- Stops a reciprocating steel yoke from turning about its own rods, inside a cold head's crankcase.
- Datum: the crankcase floor, a flat aluminium wall. An eye 49 mm wide and 3.5 deep is bored into it; a ball bearing lies behind.
- The yoke's ground face runs parallel to the floor, 2 mm in front of it. It is 50 mm wide and slides 25 mm up and down, 72 times a minute.
- A crank pin passes through the middle and sweeps out to radius 15.5. A rotor 30 mm across turns there as well.
- Side load is small: the drive force runs through the yoke's middle plane.
- Dry helium, no oil or grease; 12,000 hours.
- 400 a year.

Without oil, steel on aluminium would gall, so a ring of bearing-grade PEEK goes between them. It is turned from tube.

A flange 56 mm across fills the 2 mm space except for 0.15 mm: it is 1.85 thick. If the yoke turns either way, one edge touches the ring after 0.15 / 25, about a third of a degree. One ring on one side is therefore enough. The sliding face is cut last, measured from the shoulder, because that thickness sets the play.

Behind the flange a 49.08 mm collar presses into the 49 mm eye and holds the ring without screws, whose heads would be in the yoke's way. It is 3 mm long and stops 0.5 short of the bearing. The 36 mm bore clears the crank pin by 2.5 mm and the rotor by 3. Edges are chamfered 0.5 mm.

The part in build123d (millimetres):

```python
"""Yoke guide."""

from build123d import *

CASE_FLOOR = 9
BUSH_TIGHT = 0.08
YOKE_T = 14
GUIDE_D, GUIDE_BORE, GUIDE_IN, GUIDE_T = 56, 36, 3, CASE_FLOOR - YOKE_T / 2 - 0.15
SEAT_EYE = 49
STANDING = (Align.CENTER, Align.CENTER, Align.MIN)
CUT = Mode.SUBTRACT


def disc(d, z0, z1, at=(0, 0), mode=Mode.ADD):
    with Locations((at[0], at[1], z0)):
        Cylinder(d / 2, z1 - z0, align=STANDING, mode=mode)


def bore(d, z0, z1, at=(0, 0)):
    disc(d, z0, z1, at, CUT)


def rim(piece, d, z):
    return [e for e in piece.edges().filter_by(GeomType.CIRCLE) if abs(e.radius - d / 2) < 0.01 and abs(e.arc_center.Z - z) < 0.01]


with BuildPart() as p:  # the yoke's ground face slides on it, and so cannot turn about its rods
    disc(GUIDE_D, -GUIDE_T, 0)
    disc(SEAT_EYE + BUSH_TIGHT, 0, GUIDE_IN)
    bore(GUIDE_BORE, -GUIDE_T, GUIDE_IN)
    chamfer(rim(p, GUIDE_D, -GUIDE_T) + rim(p, GUIDE_BORE, -GUIDE_T) + rim(p, SEAT_EYE + BUSH_TIGHT, GUIDE_IN), 0.5)

result = p.part
```
